Mesh panels close the sides of a machine's board inlet. Each panel has two upright stiles and two horizontal members, top and bottom. Design the horizontal member, which serves in both places.

- The stiles are 30 x 30 and stand with their facing sides 1,300 apart; the member is welded between them.
- Welded mesh of 3 mm wire lies on the frame's outer face. Its edge wire runs along the member's centre line and is welded to it.
- Someone may push with 500 N against the middle of the top member.
- The panel is lifted in by hand.
- The finished panel is coated all over.
- Quantity: 240 a year.

The mesh has to lie flat on stiles and rails, so the rail is as deep as the stiles: 30 x 30 box tube in S235, sawn square to 1,300.

The push decides the wall. 500 N in the middle gives 163 N m if the ends are taken as hinged. With a 2 mm wall the section modulus is 1,815 mm³, so the stress is 90 MPa and the rail gives way by about 4 mm. It weighs about 2.2 kg, so two people can still lift the panel easily.

Welding closes both ends, and the trapped air would blow through the last bit of weld as it heats up. A 4.5 mm hole in the middle of the lower wall lets it out. It faces down, so no dust settles in it, and it leaves the mesh side untouched.

CAD program (FreeCAD, mm):

```python
"""Guard rail."""

import FreeCAD as App
import Part
from FreeCAD import Vector

DEPTH = 1200
UPRIGHT = (50, 80, 3, 6)
UPRIGHT_Y = (2600, 3220, 4730)
GUARD_TUBE = (30, 30, 2, 4)
GUARD_END = UPRIGHT_Y[0] - UPRIGHT[1] / 2


def rounded_bar(w, h, r, length):
    bar = Part.makeBox(w, length, h, Vector(-w / 2, -length / 2, -h / 2))
    long_edges = [e for e in bar.Edges if abs(e.CenterOfMass.y) < 1e-4]
    return bar.makeFillet(r, long_edges)


def box_tube(w, h, wall, r, length):
    outer = rounded_bar(w, h, r, length)
    inner = rounded_bar(w - 2 * wall, h - 2 * wall, r - wall, length)
    return outer.cut(inner)


GUARD_RAIL_L = GUARD_END - DEPTH - 2 * GUARD_TUBE[1]

part = box_tube(*GUARD_TUBE, GUARD_RAIL_L)
vent = Part.makeCylinder(4.5 / 2, GUARD_TUBE[1], Vector(0, 0, -GUARD_TUBE[1]))
part = part.cut(vent)

result = part
Part.show(result)
```
